Each corner of a sewer robot stands on two blocks, side by side, with a wheel turning in the gap between them. The outer block carries the wheel on the ground. Connect it rigidly to the inner one; twelve connections a year.

Both blocks end in one common flat face. On it, x runs outward from the inner block's near edge, and z up from the middle wheel's axle.
- Inner block: x 0 to 53. M6 threads at x 15 and 42, z −7.
- Outer block: x 102 to 135, z −24 to 10. M6 threads at x 108.5 and 128.5, z −7, and at x 118.5, z 2 and −16.
- The wheel in the gap comes within 2.5 mm of the plane of the face.

When the robot braces itself, the ground wheel can load the joint with up to 100 N m in the plane of the face. Sewage and grit.

A straight flat bar across the gap is enough. Since the wheel comes within 2.5 mm of the face, everything stays outside it, including the screw heads.

The bar is milled from 6061, 130 × 30 × 8 mm. It stands on edge to the load: if it carried all 100 N m alone, the stress would be 100,000 / (8 × 30² / 6) = 83 MPa. Laid flat, the same section would see nearly four times as much. The height of 30 mm stays 2 mm inside the outer block at top and bottom.

The inner end has two M6 screws 27 mm apart, which alone would carry 3.7 kN each in shear, about 185 MPa. The outer block is too narrow for that spacing, so it gets four screws in a cross. The corners are rounded by 4 mm. It has no left or right hand: turned front to back, the same piece fits the other two corners, always with the outer end's pins at the bottom.

With screws alone, the joint wouldn't be rigid at full load. A stainless M6 screw clamps with about 7 kN, so friction holds about 1 kN of the 3.7 kN, and the inner end would slip from about 27 N m. Its 6.6 mm holes would then let the bar shift 0.3 mm at each screw, a tilt of 0.6 / 27, or 1.3°. So each end also has two hardened stainless dowel pins, 6 × 20 mm, in holes reamed through bar and block together at assembly: at x 28.5, z 2 and −16, and at x 108.5 and 128.5, z −16. They reach 12 mm into the blocks, whose designer is asked to keep 16 mm of solid metal behind the face there. The inner pins, 18 mm apart, carry 5.6 kN each, about 197 MPa in shear. Beside them the stress in the bar rises to about 151 MPa, still well under the 276 MPa at which 6061-T6 yields. Once pinned, a bar stays with its corner.

CAD program (CadQuery, mm):

```python
"""Strut, in the robot's coordinates: x outward from the middle of its housing, y forward, z up.

The brief's zero is at x = 99, z = -120; the blocks' common face is at y = 60, and the bar lies ahead of it.
"""

import cadquery as cq

CLEARANCE = {2: 2.4, 2.5: 2.9, 3: 3.4, 4: 4.5, 5: 5.5, 6: 6.6, 8: 9}
UPPER_DROP, LOWER_DROP = 120, 60
HALF = 50  # half the housing's width
WHEEL_ROOM = 49  # for a wheel and its gear, between two blocks
UPPER_W, LOWER_W = 53, 33
UPPER_X = HALF + WHEEL_ROOM
LOWER_X = UPPER_X + UPPER_W + WHEEL_ROOM
WHEEL_Z = (0, -UPPER_DROP, -UPPER_DROP - LOWER_DROP)
UPPER_Y = (-64, 60)
LOWER_TOP = WHEEL_Z[1] + 10
LOWER_TAIL = WHEEL_Z[1] - 24
STRUT_T, STRUT_X, STRUT_Z = 8, (UPPER_X + 5, LOWER_X + LOWER_W), (LOWER_TAIL + 2, LOWER_TOP - 2)
STRUT_UPPER = [(x, sum(STRUT_Z) / 2) for x in (UPPER_X + 15, UPPER_X + 42)]
STRUT_LOWER = [(LOWER_X + LOWER_W / 2 + x, sum(STRUT_Z) / 2 + z) for x, z in ((-10, 0), (10, 0), (0, -9), (0, 9))]
# Dowel pins 6 x 20 take the load; their holes are reamed through bar and block together at assembly, the outer pair always at the bottom
STRUT_PIN_D = 6
STRUT_PINS = [(x, sum(STRUT_Z) / 2 + z) for x, z in ((UPPER_X + 28.5, 9), (UPPER_X + 28.5, -9), (LOWER_X + LOWER_W / 2 - 10, -9), (LOWER_X + LOWER_W / 2 + 10, -9))]

# Sketch coordinates are x and z; the normal points to the rear.
strut = (
    cq.Workplane("XZ", origin=(0, UPPER_Y[1], 0))
    .moveTo(sum(STRUT_X) / 2, sum(STRUT_Z) / 2)
    .rect(STRUT_X[1] - STRUT_X[0], STRUT_Z[1] - STRUT_Z[0])
    .extrude(-STRUT_T)
    .edges("|Y")
    .fillet(4)
    .pushPoints(STRUT_UPPER + STRUT_LOWER)
    .hole(CLEARANCE[6])
    .pushPoints(STRUT_PINS)
    .hole(STRUT_PIN_D)
)

result = strut
```
